This link is a robot arm's elbow. It holds the elbow's drive in a drum between two fork cheeks, and carries the forearm on a neck at right angles.

Origin: the middle of the drum. y is the elbow axis, x the forearm's.

- Cheeks: faces at y = ±75. Behind the drum, stay within 75 mm of the y axis.
- Drive: enters from −y. Gear 122 mm across, seated at y = −17 on twelve M4 on a 113 mm circle; the motor behind it is 97 mm across.
- Bearing cap at +y: seats at y = 68 in a 107 mm bore, on six M3 on a 117 mm circle.
- Forearm: its ring, 91 mm across, enters the neck up to a seat at x = 113, with twelve slanted M4 and a 4 mm dowel on an 80.5 mm circle, midway between +y and −z. The neck's sleeve is 103 mm outside and ends at x = 121.5, as the forearm begins at x = 122. A cover ring in two halves goes round the sleeve, on four M3 at x = 116.

A cable loom passes from drum to neck. Peaks: 350 Nm about y, 285 Nm of bending at the neck. Painted, coolant mist, 100 a year.

A hollow T with smooth outsides suits casting. At 100 a year, a sand pattern and core box cost far less than a die. A356 casts tight and is light.

The drum is 136 mm across and its faces lie at y = ±68. That leaves 7 mm of metal round the gear at its seat, 5.6 mm at the drum's face where the skin curves in, and 7 mm to each cheek. The skin blends into a round neck of about 106 mm. General walls are 5 mm, thicker round the seats.

The parting lies in the plane of both axes, with draft to either side. A flat end on the neck's cast ring, at x = 124, and flat shoulders on the core would have none, and would tear the sand as they are drawn. So both lean by 1.1°, like the drum's ends. The ring's end reaches x = 126 at the parting, and is machined off. Inside, the lean thickens the shoulders by 1.3 mm at most, farthest from the parting. The core's steps at the two machined seats are coned instead, by 9° or more. Towards the neck, the core also hooks round the wall of the drive's seat, where no lean would free it. So that piece is made in a box of its own and glued on. The core rests in three openings, both drum ends and the neck, and leaves the loom's way open.

Seats are cast with 2.5 to 4.5 mm of stock, then machined. The neck's sleeve has a 6 mm wall. Screw pockets take about a third of it, so the bending stress is 285,000 / (0.785 × 97² × 6 × 0.64) = 10 MPa.

The model, in CadQuery:

```python
"""Elbow body."""

import math
import cadquery as cq


class Drive:
    """One size of joint drive. Its axis is z; the gear's output face lies at z = 0, the motor below."""

    def __init__(s, gear_d, gear_circle, gear_screw, gear_screws, roller_w, spline_w, flange_t, seat_t, housing_d):
        s.gear_d = gear_d
        s.gear_circle = gear_circle
        s.gear_screw = gear_screw
        s.gear_screws = gear_screws
        s.seat_t = seat_t
        s.roller_z = -1 - roller_w
        s.flange_z = s.roller_z - spline_w
        s.seat_z = s.flange_z - flange_t
        s.mouth_z = gear_screw + 2
        s.seat_bore = housing_d + 1


class Seam:
    """A roll joint seen from outside: a light ring on the motor's link, then a bright ring on the next. In its drive's coordinates.
    The next link's neck stands on the gear's output ring and reaches round it with a sleeve. Slanted screws draw it down; the bright ring covers them."""

    def __init__(j, drive, d, rim_h, recess_d, screws, first_screw=0, sleeve_l=8.5):
        j.d = d
        j.recess_d = recess_d
        j.screws = screws
        j.first_screw = first_screw
        j.under_z = drive.mouth_z + GAP
        j.rim_z = j.under_z + rim_h
        j.neck_z = j.rim_z + GAP
        j.joint_z = j.under_z + sleeve_l
        j.cast_z = j.under_z - STOCK
        j.sleeve_d = d - 2 * SEAM_COVER_T
        j.pilot_d = j.sleeve_d - 2 * LINK_WALL
        j.neck_bore = recess_d + 2


class Knuckle:
    """A drum between two cheeks. Lengths run along its axis from the middle, or along the fork from the axis."""

    def __init__(k, drive, drum_y, ring_d, cap_bore, cap_screw):
        k.drive = drive
        k.drum_y = drum_y
        k.cap_bore = cap_bore
        k.cap_screw = cap_screw
        k.out_y = drum_y - drive.gear_screw
        k.cap_circle = (ring_d + cap_bore) / 2


GAP = 0.5
EDGE = 0.5
SLIDE_FIT = 0.04
DOWEL_FIT = 0.05
LIGHT_NOTCH = 7
STOCK = 2.5
LINK_WALL = 6
SEAM_SCREW = 4
SEAM_SLANT = 60
SEAM_POCKET = 9.2
SEAM_HEAD = (2.5, 1.7)
SEAM_DOWEL = 4
SEAM_DOWEL_ANGLE = 45
SEAM_CORNER = 1
SEAM_COVER_T = 2.5
SEAM_COVER_SCREW = 3
SIZE_32 = Drive(gear_d=122, gear_circle=113, gear_screw=4, gear_screws=12, roller_w=22, spline_w=17, flange_t=7, seat_t=10, housing_d=97)
SIZE_20 = Drive(gear_d=90, gear_circle=81, gear_screw=3, gear_screws=8, roller_w=18, spline_w=12, flange_t=7, seat_t=9, housing_d=72)
FOREARM_SEAM = Seam(SIZE_20, d=108, rim_h=14, recess_d=70, screws=12)
ELBOW = Knuckle(SIZE_32, drum_y=68, ring_d=127, cap_bore=107, cap_screw=3)
DRIVE_5_X = 127
ELBOW_ROWS = ((0, -108, 108, 68, 5), (30, -95, 95, 66, 3.8), (52, -81, 81, 61, 2.9), (70, -67, 67, 56, 2.3), (90, -55, 55, 53, 2),
              (105, -53, 53, 53, 2), (118, -53, 53, 53, 2))
CLEAR = {3: 3.4, 4: 4.5, 5: 5.5, 6: 6.6, 8: 9, 10: 11, 12: 13.5}


def spun(corners, at=cq.Location()):
    """A sharp-edged round tool body on the z axis of a place, from (diameter, z) corners."""
    section = cq.Workplane("XZ").polyline([(d / 2, z) for d, z in corners]).close()
    return section.revolve(360, (0, 0, 0), (0, 1, 0)).val().moved(at)


def hole(d, depth, place):
    return spun([(0, 0), (d, 0), (d, depth), (0, depth)], place)


def turn(axis, angle):
    return cq.Location((0, 0, 0), axis, angle)


def bolt_circle(d, count, z, start=0.0):
    """Places on a circle, their z pointing up."""
    return [turn((0, 0, 1), start + 360 * k / count) * cq.Location((d / 2, 0, z)) for k in range(count)]


def radial(d, count, z, start=0.0):
    """Places on a cylinder, their z pointing outward."""
    return [place * turn((0, 1, 0), 90) for place in bolt_circle(d, count, z, start)]


def oval(x, y0, y1, high, power):
    """A link's outline at x. Both halves lean in from the parting by the draft."""
    y, half, edges = (y0 + y1) / 2, (y1 - y0) / 2, []
    lean = math.tan(math.radians(1.5)) * high
    turns = [k * math.pi / 400 for k in range(401)]
    rise = [abs(math.sin(t)) ** (2 / power) if 0 < k < 400 else 0 for k, t in enumerate(turns)]
    for top in (high, -high):
        fine = [cq.Vector(x, y + (half - lean * r * (1 - r)) * math.copysign(abs(math.cos(t)) ** (2 / power), math.cos(t)), top * r) for t, r in zip(turns, rise)]
        run = [0]
        for a, b in zip(fine, fine[1:]):
            run.append(run[-1] + (b - a).Length)
        points = [fine[0]]
        for k in range(1, 12):
            s = run[-1] * k / 12
            i = sum(r <= s for r in run) - 1
            points.append(fine[i] + (fine[i + 1] - fine[i]) * ((s - run[i]) / (run[i + 1] - run[i])))
        points.append(fine[-1])
        ways = [cq.Vector(0, -lean, way * top).normalized() * (run[-1] / 12) for way in (1, -1)]
        edges.append(cq.Edge.makeSpline(points, tangents=ways, parameters=[float(k) for k in range(13)], scale=False))
    return cq.Wire.assembleEdges(edges)


def even(rows):
    """Rows at even steps, on curves that pass through the given ones and never overshoot them."""
    steps = [math.hypot(b[0] - a[0], max(abs(v - u) for u, v in zip(a[1:4], b[1:4]))) for a, b in zip(rows, rows[1:])]
    rates = [[(v - u) / h for u, v in zip(a, b)] for a, b, h in zip(rows, rows[1:], steps)]
    slopes = [rates[0], *([2 * p * q / (p + q) if p * q > 0 else 0 for p, q in zip(a, b)] for a, b in zip(rates, rates[1:])), rates[-1]]
    out, count = [], min(max(round(sum(steps) / 15), 20), 40)
    for i in range(count):
        s, k = i * sum(steps) / (count - 1), 0
        while k < len(steps) - 1 and s > steps[k]:
            s, k = s - steps[k], k + 1
        t, h = s / steps[k], steps[k]
        out.append([(1 + 2 * t) * (1 - t) ** 2 * a + t * (1 - t) ** 2 * h * p + t * t * (3 - 2 * t) * b + t * t * (t - 1) * h * q
                    for a, b, p, q in zip(rows[k], rows[k + 1], slopes[k], slopes[k + 1])])
    return out


def skin(rows, wall=0):
    """A smooth solid through the rows, or the room inside it behind a wall. A barrel about y closes its start."""
    near = [(rows[max(k - 1, 0)], rows[min(k + 1, len(rows) - 1)]) for k in range(len(rows))]
    depth = lambda a, b, i: wall * math.hypot(1, (b[i] - a[i]) / (b[0] - a[0]))
    rows = [(r[0], r[1] + depth(a, b, 1), r[2] - depth(a, b, 2), r[3] - depth(a, b, 3), r[4]) for r, (a, b) in zip(rows, near)]
    x, y0, y1, r, power = rows[0]
    rows = [(x - r * math.cos(math.radians(a)), y0, y1, r * math.sin(math.radians(a)), power) for a in (3, 10, 20, 30, 45, 60, 75)] + rows
    return cq.Workplane(obj=cq.Solid.makeLoft([oval(*row) for row in even(rows)]))


def both_halves(outlines):
    """A drafted tool body: lofted through outlines above the parting, and mirrored below."""
    half = cq.Solid.makeLoft(outlines)
    return cq.Workplane(obj=half).union(half.mirror("XY"))


def drafted_corner(x, y, side, grow=0):
    """All that lies beyond x and beyond y on one side, with draft from the parting. Here it trims
    the core's shoulders. Grown by 2, it keeps its place at the parting."""
    corners = lambda z, lean: [(x - grow - lean, side * (y - grow - lean), z), (x + 400, side * (y - grow - lean), z), (x + 400, side * 300, z), (x - grow - lean, side * 300, z)]
    return both_halves([cq.Wire.makePolygon(corners(0, -2), close=True), cq.Wire.makePolygon(corners(100, 0), close=True)])


def gear_holes(s, z):
    return bolt_circle(s.gear_circle, s.gear_screws, z, 180 / s.gear_screws)


def seam_screws(j):
    """The heads of a seam's screws."""
    inside, below = SEAM_HEAD
    return [place * turn((0, 1, 0), SEAM_SLANT) for place in bolt_circle(j.sleeve_d - 2 * inside, j.screws, j.joint_z - below, j.first_screw)]


def seam_cover_screws(j, d):
    return radial(d, 4, j.joint_z - SEAM_COVER_SCREW, 45)


def seam_dowel(j, z):
    return bolt_circle((j.pilot_d + j.recess_d) / 2, 1, z, SEAM_DOWEL_ANGLE)[0]


SEAM_BRIM = (SEAM_POCKET - 2.24 * SEAM_SCREW) / 2


def cap_holes(k, z):
    return bolt_circle(k.cap_circle, 6, z, 30)


DRIVE_4 = cq.Location(cq.Plane((0, -ELBOW.out_y, 0), (1, 0, 0), (0, -1, 0)))
DRIVE_5 = cq.Location(cq.Plane((DRIVE_5_X, 0, 0), (0, 1, 0), (-1, 0, 0)))


def side_plane(x, y, side):
    """On a link's side, with z outward and x along the link."""
    return cq.Location(cq.Plane((x, side * y, 0), (1, 0, 0), (0, side, 0)))


def seat_core(s, at):
    """A drive's seat as cast, with its notch."""
    bore, throat, back = s.gear_d - 2 * STOCK, s.seat_bore - 2 * STOCK, s.seat_z - s.seat_t - 2
    core = spun([(0, s.mouth_z + 2 * STOCK), (bore, s.mouth_z + 2 * STOCK), (bore, s.seat_z + STOCK + 2), (throat, s.seat_z + STOCK), (throat, back), (0, back)])
    notch = (
        cq.Workplane("XY", origin=(s.gear_circle / 4, 0, back))
        .slot2D(s.gear_circle / 2 + LIGHT_NOTCH, LIGHT_NOTCH)
        .extrude(s.seat_z + 2 * STOCK - back)
    )
    return cq.Workplane(obj=core).union(notch).val().moved(at)


def seat_collar(s, at, d=400):
    """The metal round a drive's seat, 2 too long: its end is trimmed with draft."""
    return spun([(0, s.mouth_z + 60), (d, s.mouth_z + 60), (d, s.seat_z - s.seat_t - 2), (0, s.seat_z - s.seat_t - 2)], at)


def seat_bore(s, at, mouth_z):
    """A drive's seat as machined."""
    bore, back = s.gear_d + SLIDE_FIT, s.seat_z - s.seat_t - 2
    return spun([(0, mouth_z + 1), (bore + 3, mouth_z + 1), (bore, mouth_z - 0.5), (bore, s.seat_z), (s.seat_bore, s.seat_z), (s.seat_bore, back), (0, back)], at)


def neck_stock(j, at):
    """The ring that is cast on a neck for its sleeve, too long: its end is faced."""
    return spun([(0, j.cast_z - STOCK), (j.d + 4, j.cast_z - STOCK), (j.d + 4, j.neck_z - 2), (j.pilot_d, j.neck_z - GAP), (0, j.neck_z - GAP)], at)


def neck_core(j, at, depth=LINK_WALL + 1):
    mouth, floor = j.pilot_d - 2 * STOCK, j.joint_z - STOCK
    return spun([(0, j.cast_z - STOCK), (mouth, j.cast_z - STOCK), (mouth, floor - 2), (j.neck_bore, floor), (j.neck_bore, j.neck_z + depth), (0, j.neck_z + depth)], at)


def neck_sleeve(j, at):
    """Faces a link's neck, and cuts its sleeve and the socket for the output ring, whose corner is round."""
    tip = j.under_z
    cut = spun([(0, tip - 10), (j.d + 6, tip - 10), (j.d + 6, j.neck_z), (j.sleeve_d, j.neck_z), (j.sleeve_d, tip),
                (j.pilot_d + 2 * EDGE, tip), (j.pilot_d, tip + EDGE), (j.pilot_d, j.joint_z), (0, j.joint_z)])
    corner = cq.selectors.NearestToPointSelector((0, 0, j.joint_z))
    return cq.Workplane(obj=cut).edges(corner).fillet(SEAM_CORNER).val().moved(at)


def seat_holes(s, at):
    """Tool bodies: the threads for a drive."""
    return [hole(s.gear_screw, -s.seat_t - 2, at * place) for place in gear_holes(s, s.seat_z)]


def machined_neck(j, at):
    """Tool bodies for all that is cut at a link's neck."""
    clear = CLEAR[SEAM_SCREW]
    pocket = [(0, 9), (SEAM_POCKET, 9), (SEAM_POCKET, SEAM_BRIM), (clear, SEAM_BRIM - (SEAM_POCKET - clear) / 2), (clear, -LINK_WALL), (0, -LINK_WALL)]
    return [neck_sleeve(j, at), hole(SEAM_DOWEL + DOWEL_FIT, SEAM_DOWEL + 2, at * seam_dowel(j, j.joint_z)),
            *(spun(pocket, at * place) for place in seam_screws(j)),
            *(hole(SEAM_COVER_SCREW, -LINK_WALL - 1, at * place) for place in seam_cover_screws(j, j.sleeve_d + 1))]


def drum_outside(k, rows, seam, neck_at):
    """The link's outside, with both end faces of the drum."""
    return skin(rows).intersect(cq.Workplane().box(400, 2 * k.drum_y, 400)).union(neck_stock(seam, neck_at))


CAP_COLLAR = 9  # the ring in a drum that takes the end cap's screws


def drum_room(k, rows, drive_at, seam, neck_at):
    s = k.drive
    cap = side_plane(0, k.drum_y, 1)
    collar = cq.Workplane(obj=seat_collar(s, drive_at, s.gear_d + 2 * (LINK_WALL + 2)))
    # The core's shoulders at both drum ends, behind the drive's seat and at the neck, with draft
    return (
        skin(rows, LINK_WALL - 1)
        .cut(drafted_corner(-200, k.drum_y - CAP_COLLAR, 1, 2))
        .cut(drafted_corner(-200, k.drum_y - CAP_COLLAR, -1, 2))
        .cut(collar.intersect(drafted_corner(-200, k.out_y + s.seat_z - s.seat_t, -1, 2)))
        .cut(drafted_corner(DRIVE_5_X - seam.neck_z - LINK_WALL, -200, 1, 2))
        .union(seat_core(s, drive_at))
        .union(neck_core(seam, neck_at))
        .union(spun([(0, 3 * STOCK), (k.cap_bore - 2 * STOCK, 3 * STOCK), (k.cap_bore - 2 * STOCK, -CAP_COLLAR - 2), (0, -CAP_COLLAR - 2)], cap))
    )


def machined_drum(k, drive_at):
    """Tool bodies: the drive's seat and the end cap's bore."""
    s, cap = k.drive, side_plane(0, k.drum_y, 1)
    bore = spun([(0, 1), (k.cap_bore + 3, 1), (k.cap_bore, -0.5), (k.cap_bore, -CAP_COLLAR - 2), (0, -CAP_COLLAR - 2)], cap)
    threads = [hole(k.cap_screw, -CAP_COLLAR - 2, cap * place) for place in cap_holes(k, 0)]
    return [seat_bore(s, drive_at, s.gear_screw), *seat_holes(s, drive_at), bore, *threads]


body = drum_outside(ELBOW, ELBOW_ROWS, FOREARM_SEAM, DRIVE_5)
body = body.cut(drum_room(ELBOW, ELBOW_ROWS, DRIVE_4, FOREARM_SEAM, DRIVE_5))
body = body.val().cut(*machined_drum(ELBOW, DRIVE_4)).cut(*machined_neck(FOREARM_SEAM, DRIVE_5))

result = cq.Workplane(obj=body.clean())
```
